A classroom training station stands on a welded trolley. This part is its corner upright, and one pattern must serve all four corners. 400 are needed a year.

- Joins a floor tray to the top frame, 660.5 mm above it.
- At the top, a 30 mm wide, 60 mm high end rail and a 30 × 30 mm angle butt against its two inner faces, flush with its outer faces and top.
- Side panels: M4 screws on the centre line of the outer side face, 33, 333 and 603 mm below the top.
- End panels: M5 screws on the centre line of the outer end face, 18, 78, 198, 228, 408 and 438 mm below the top. Dealers must be able to move these panels in 30 mm steps.
- Carries 220 N down, with a 12.5 N sideways push at the top.
- Screws are undone often, from outside only.

The rails set the width, so the post is 30 mm square tube, sawn to 660.5 mm. S235 welds readily to tray and rails. With a 2 mm wall, the sideways push gives 12.5 × 660 / 1,550 = 5.3 MPa, even with the side holes counted out. The wall is there for welding and for holding threads, not for strength.

Two millimetres is too thin to tap for screws that are undone often, so the holes take rivet nuts, set from outside: 7 mm for M5 and 6 mm for M4. The end face has 21 holes at 30 mm pitch, starting 18 mm down, which covers every panel position and the steps between.

The side holes go through both walls. The same post then fits left and right, and is turned half round for the other end. They lie midway between end-face holes, 15 mm from each, so no section loses metal to both rows. A jig places both rows.

The model, in CadQuery:

```python
"""Post."""

import cadquery as cq

RIVET_NUT = {4: (6, 9, 1, 8.7, 4.5), 5: (7, 10, 1, 9.8, 5.5)}  # hole, head, its height, depth as set, length of thread
TOP = 750  # the plate's top above the floor
PLATE_T = 17
FRAME_TOP = TOP - PLATE_T
POST = 30
POST_WALL = 2
POST_HOLE_TOP, POST_HOLE_PITCH, POST_HOLES = 18, 30, 21
CASTOR_H = 70
TRAY_T = 2.5
TRAY_TOP = CASTOR_H + TRAY_T
POST_L = FRAME_TOP - TRAY_TOP
SIDE_SCREW_Z = (33, 333, 603)  # below the frame's top


def bar(width, radius):
    """A square bar with rounded corners, down from the frame's top."""
    return cq.Workplane("XY").rect(width, width).extrude(-POST_L).edges("|Z").fillet(radius)


post = bar(POST, 1.5 * POST_WALL).cut(bar(POST - 2 * POST_WALL, POST_WALL / 2))
post = (
    post.copyWorkplane(cq.Workplane("XZ", origin=(0, -POST / 2, 0)))
    .pushPoints([(0, -POST_HOLE_TOP - k * POST_HOLE_PITCH) for k in range(POST_HOLES)])
    .hole(RIVET_NUT[5][0], POST_WALL)
)
post = (
    post.copyWorkplane(cq.Workplane("YZ", origin=(POST / 2, 0, 0)))
    .pushPoints([(0, -z) for z in SIDE_SCREW_Z])
    .hole(RIVET_NUT[4][0], POST)
)

result = post
```
